- Top flange of a hanging tool arm, bolted under a swivel so that tools can be exchanged.
- Datum: the swivel's axis. The swivel's head is 155 across, with eight M8 threads on a 130 circle and a spigot of 39.9 that enters the flange by 4. A brake disc, 4.76 thick, is clamped between head and flange.
- Below, a square tube of 82.55 is welded on centrally, with an upright rib on the middle of each side. The ribs reach out to a radius of 76.3.
- It carries 182 kg and about 720 N m of tipping.
- The arm must hang square, although welding distorts the flange.
- Screws go in from below. 60 a year.

Tipping loads the worst screw with 4×720/(8×0.13) = 2.8 kN, and the weight adds 0.2 kN; that is little for M8. What matters more is a flat, centred face.

The flange is laser-cut from 15.88 mm S235 and faced to 12.7 once the tube and ribs are on, so that the cut removes the weld's distortion. The 40 bore is finished at the same time and centres on the spigot with 0.1 play. At 160 across, it leaves room for the ribs' outer welds. The eight 9 mm holes start 22.5° off the ribs, so each screw head clears both rib and tube and a key reaches it from below.

The part in build123d (millimetres):

```python
"""Drop flange."""

from math import cos, radians, sin
from build123d import *

T13 = 12.7
FLANGE_T = T13
CLEAR = {4: 4.5, 5: 5.5, 6: 6.6, 8: 9, 10: 11, 12: 13.5, 16: 17.5}
SPIGOT_D = 40
DROP_FLANGE_D = 160
DROP_PCD = 130
DROP_BOLTS = 8


def polar(radius, angle):
    return radius * cos(radians(angle)), radius * sin(radians(angle))


def bolt_circle(pcd, count, start=None):
    """Points on a circle, which straddle the x axis unless start is given."""
    return [polar(pcd / 2, (180 / count if start is None else start) + 360 * k / count) for k in range(count)]


def flat(face, thickness, *holes):
    """A plate: its outline, and for each size of hole (diameter, centres)."""
    with BuildPart() as plate:
        with BuildSketch():
            add(face)
            for d, centres in holes:
                with Locations(*centres):
                    Circle(d / 2, mode=Mode.SUBTRACT)
        extrude(amount=thickness)
    return plate.part


def disc(d, thickness, bore, *holes):
    with BuildSketch() as rim:
        Circle(d / 2)
    return flat(rim.sketch, thickness, (bore, [(0, 0)]), *holes)


DROP_HOLES = bolt_circle(DROP_PCD, DROP_BOLTS)

result = disc(DROP_FLANGE_D, FLANGE_T, SPIGOT_D, (CLEAR[8], DROP_HOLES))
```
